Design the wheel that carries a greenhouse gantry along a floor rail of 48.3 mm steel pipe; 40 are needed a year. Its axle is fixed 75 mm above the pipe's top, between two plates 110 mm apart inside, with an end plate 95 mm from the axle. It turns on two 25 x 52 x 15 mm sealed bearings whose outer faces lie 32 mm either side of the wheel's mid-plane, with a spacer of 32 mm outside diameter between their inner rings. On one side it takes a sprocket or an encoder ring, 5.3 mm thick, bored 62 mm, with four M6 screws on an 80 mm circle and its back 42 mm from the mid-plane. Each wheel carries up to 1 kN at 60 rpm, must guide itself on the pipe, and works in the wet.

The axle height sets a 150 mm tread. For guidance I turn a groove of 32 mm radius, looser than the pipe's 24 mm, so the wheel can wander a little where the rails aren't quite parallel. The rim is 186 mm, which gives 18 mm of flange on both sides and still clears the end plate by 2 mm.

The wheel is turned from C45 and zinc plated. One bearing goes in from each side, up to a shoulder 34 mm long that is bored 45 mm to clear the spacer. The seats are 51.98 mm for a press fit. On the sprocket side the bore opens to 53 mm outside the seat, so the bearing isn't pressed through the whole nose.

Tread, first seat and 62 mm pilot are cut in one chucking, which keeps the chain true to the rolling face. The second seat follows in soft jaws on the rim. A 96 mm boss holds the sprocket's back 42 mm from the mid-plane, 6 mm clear of the rim's side.

CAD program (build123d, mm):

```python
"""Wheel. A bearing goes in from each side, up to the shoulder between them."""

from build123d import *

WHEEL_D, TREAD_D, WHEEL_W, GROOVE_R = 186, 150, 72, 32
BOSS_D, BOSS_Z, PILOT_D, SPROCKET_PCD = 96, 42, 62, 80
WHEEL_BEARING = (25, 52, 15)  # 6205
BEARING_SEAT, BEARING_RELIEF, BEARING_OUT, SHOULDER_D = 51.98, 53, 32, 45  # the seats are N7
MID_SPACER_L = 2 * (BEARING_OUT - WHEEL_BEARING[2])
TOOTH_T = 5.3
CUT = Mode.SUBTRACT

half, rim, nose = WHEEL_W / 2, WHEEL_D / 2, BOSS_Z + TOOTH_T
bore, relief, shoulder = BEARING_SEAT / 2, BEARING_RELIEF / 2, MID_SPACER_L / 2
with BuildPart() as part:
    with BuildSketch(Plane.XZ):
        Polygon((bore + 1, -half), (rim - 2, -half), (rim, 2 - half), (rim, half - 2), (rim - 2, half), (BOSS_D / 2, half), (BOSS_D / 2, BOSS_Z),
                (PILOT_D / 2, BOSS_Z), (PILOT_D / 2, nose - 0.5), (PILOT_D / 2 - 0.5, nose), (relief + 1, nose), (relief, nose - 1), (relief, BEARING_OUT + 2), (bore, BEARING_OUT + 1),
                (bore, shoulder), (SHOULDER_D / 2, shoulder), (SHOULDER_D / 2, -shoulder), (bore, -shoulder), (bore, 1 - half), align=None)
        with Locations((TREAD_D / 2 + GROOVE_R, 0)):
            Circle(GROOVE_R, mode=CUT)  # rides on 48.3 mm pipe
    revolve(axis=Axis.Z)
    with Locations((0, 0, BOSS_Z)), PolarLocations(SPROCKET_PCD / 2, 4):
        Hole(3, 14)
        Hole(2.5, 18)

result = part.part
```
